A hydraulic tank on an outdoor crane has a 90 mm cleaning opening in its top, which needs a lid that fitters can take off with a spanner. The opening is ringed by a flat flange, 160 mm across. The flange holds an O-ring of 100 mm inside diameter and 4 mm cord in a groove of its own, 100 mm across inside and 5.3 mm wide, and has four M8 blind threads, 13 mm deep, equally spaced on a 66 mm radius. The lid sees rain, dust and splashing oil but no pressure. We make 40 cranes a year.

Since the flange already has the groove and the threads, the lid can be a plain disc: laser-cut from S235 with its holes, and painted. No machining is left to do.

It is 160 mm across, flush with the flange, so no rim catches water or a sling. At 5 mm thick it is stiff enough to hold the O-ring down between screws that stand 93 mm apart, and an M8 × 16 screw still gets 11 mm of thread without touching the bottom of the hole.

The four holes are 9 mm, normal clearance for M8. Their edges begin 61.5 mm from the centre, outside the O-ring's groove, which ends at 55.3 mm. So the screws are outside the seal and need no sealing washers.

The model, in OpenSCAD:

```openscad
// Tank cover.

$fn = 192;

PORT = 160;
PORT_SCREW_R = 66;
COVER_T = 5;
CLEAR = 9;  // M8, ISO 273, medium

eps = 0.01;

difference() {
    cylinder(d = PORT, h = COVER_T);
    for (k = [0:3])
        rotate([0, 0, 45 + 360 * k / 4])
            translate([PORT_SCREW_R, 0, -eps])
                cylinder(d = CLEAR, h = COVER_T + 2 * eps);
}
```
